We need an insulator for the ends of a motor's wound teeth, 24 per motor and 288,000 a year. It keeps the coil off the steel and shapes its turns.

Take the tooth's end face as zero height and the motor axis as zero radius. The tooth is 14 mm wide between radii of 51 and 73 mm, with 2 mm holes on its centre line at 56 and 69 mm. Films 0.25 mm thick lie on both flanks and stand 2.9 mm past the end face; they must not slide out. The coil is 2.06 mm enamelled wire, 32 turns in four layers, pulled tight. Its two ends leave outward at 5 mm height, 8.3 mm to one side of the centre line and 13.8 mm to the other, and should stay put. A ring sits at 15 mm height. The next teeth stand 30 degrees away, and the rotor turns at 47.8 mm. Expect motor heat.

Glass-filled PBT, V0 grade, keeps its shape under tight wire in a warm motor, and moulding suits 288,000 a year.

The wire bends over a nose of 3 mm radius on a 3 mm foot, so the coil starts 6 mm clear of the steel. The nose overhangs the foot by 0.25 mm a side, and these shoulders stop the films. Two walls, 1.5 mm thick and 15 mm high, hold the turns: 25 mm wide on the inside, where the next tooth is close, and 34 mm on the outside. The outer wall has two slots, 2.16 mm at the bottom, that hold the wire's ends.

Two hollows under the nose leave 1.5 mm walls and a middle rib, so the section stays thin. Two 1.75 mm pegs locate the cap. Blends between nose and walls are 0.75 mm, less than the wire's radius, so the wire still lies into the corner.

The part in build123d (millimetres):

```python
"""End cap."""

from build123d import *

TOOTH_W = 14
SHOE_BACK = 51
SLOT_FLOOR = 73
CAP_PEGS = (56, 69)
CAP_PEG_HOLE = 2
PEG_PLAY = 0.25
LINER_T = 0.25
END_CAP_WALL, END_CAP_FOOT, END_CAP_WIDTHS, END_CAP_H, NOSE_R = 1.5, 3, (25, 34), 15, 3
END_CAP_BLEND, TAIL_PLAY = END_CAP_WALL / 2, 0.1  # the blend is smaller than the wire, which so still lies into the corner
WIRE_D = 2
ENAMEL = 0.03
WIRE_PITCH = 2.15
WIRE_FIRST = 71.7
WIRE_R = WIRE_D / 2 + ENAMEL
LAYER_PITCH = 0.85 * WIRE_PITCH
COIL_LEGS = (19, 17, 14, 14)  # straight runs in each layer: 32 turns, 46 % of the bare slot in copper
OUTWARD = (Align.MIN, Align.CENTER)


def spots(places, diameter, z):
    """Circles at height z."""
    with BuildSketch(Plane.XY.offset(z)) as sketch:
        with Locations(*places):
            Circle(diameter / 2)
    return sketch.sketch


def nose_outline():
    """Across the end cap's nose, which the wire bends over; its shoulders stop the liners."""
    with BuildSketch(Plane.YZ.offset(SHOE_BACK - 0.5)) as sketch:
        with Locations((0, END_CAP_FOOT)):
            SlotOverall(TOOTH_W + 2 * LINER_T, 2 * NOSE_R)
        Rectangle(2 * TOOTH_W, END_CAP_FOOT, align=(Align.CENTER, Align.MIN), mode=Mode.SUBTRACT)
    return sketch.sketch


def end_cap_room():
    """The two hollows under the end cap's nose, beside its middle rib."""
    with BuildPart() as room:
        with BuildSketch():
            with Locations(*[((SHOE_BACK + SLOT_FLOOR) / 2, side * (TOOTH_W / 4 - 0.2)) for side in (1, -1)]):
                Rectangle(SLOT_FLOOR - SHOE_BACK - 0.4, TOOTH_W / 2 - 2.6)
        extrude(amount=END_CAP_FOOT + NOSE_R - END_CAP_WALL, taper=1)
        fillet(room.edges().filter_by(Axis.X).group_by(Axis.Z)[-1], 1.2)
        fillet(room.edges().filter_by(Axis.X, reverse=True).filter_by(lambda e: e.center().Z > 0.1), END_CAP_BLEND)
    return room.part


def coil_legs():
    """Where each straight run of a coil lies beside the tooth, in winding order; z is its layer."""
    legs, x = [], WIRE_FIRST + WIRE_PITCH
    for layer, count in enumerate(COIL_LEGS):
        for k in range(count):
            x += (-1) ** (layer + 1) * (WIRE_PITCH / 2 if k else WIRE_PITCH)
            legs.append(Vector(x, (-1) ** len(legs) * (TOOTH_W / 2 + LINER_T + WIRE_R + layer * LAYER_PITCH), layer))
    return legs


tails, walls = [coil_legs()[which].Y for which in (0, -1)], list(zip((SHOE_BACK - END_CAP_WALL, SLOT_FLOOR), END_CAP_WIDTHS))
with BuildPart() as cap:
    for (x, width), corner in zip(walls, (2, 0.8)):
        with BuildSketch(Plane.XY.offset(END_CAP_FOOT)):
            with Locations((x, 0)):
                Rectangle(END_CAP_WALL, width, align=OUTWARD)
        extrude(amount=END_CAP_H - END_CAP_FOOT, taper=0.6)
        fillet(cap.edges(Select.LAST).filter_by(Axis.X).group_by(Axis.Z)[-1], corner)
    extrude(nose_outline(), amount=SLOT_FLOOR - SHOE_BACK + 1)
    fillet(cap.edges(Select.NEW).filter_by(lambda e: e.center().Z > END_CAP_FOOT + 0.1), END_CAP_BLEND)
    with BuildSketch(Plane.XY.offset(END_CAP_FOOT)):  # slots that hold both ends of the wire
        with Locations(*[(SLOT_FLOOR, y) for y in tails]):
            Rectangle(4 * END_CAP_WALL, 2 * WIRE_R + TAIL_PLAY)
    extrude(amount=END_CAP_H, taper=-0.6, mode=Mode.SUBTRACT)
    with BuildSketch() as foot:  # its inside corners follow the liner's
        for x, width in walls:
            with Locations((x, 0)):
                Rectangle(END_CAP_WALL, width, align=OUTWARD)
        with Locations((SHOE_BACK, 0)):
            Rectangle(SLOT_FLOOR - SHOE_BACK, TOOTH_W, align=OUTWARD)
        fillet(foot.vertices().filter_by(lambda v: abs(v.Y) < TOOTH_W / 2 + 0.1), 2 * LINER_T)
    extrude(amount=END_CAP_FOOT)
    add(end_cap_room(), mode=Mode.SUBTRACT)
    extrude(spots([(x, 0) for x in CAP_PEGS], CAP_PEG_HOLE - PEG_PLAY, 0), amount=-2.5, taper=2)

result = cap.part
```
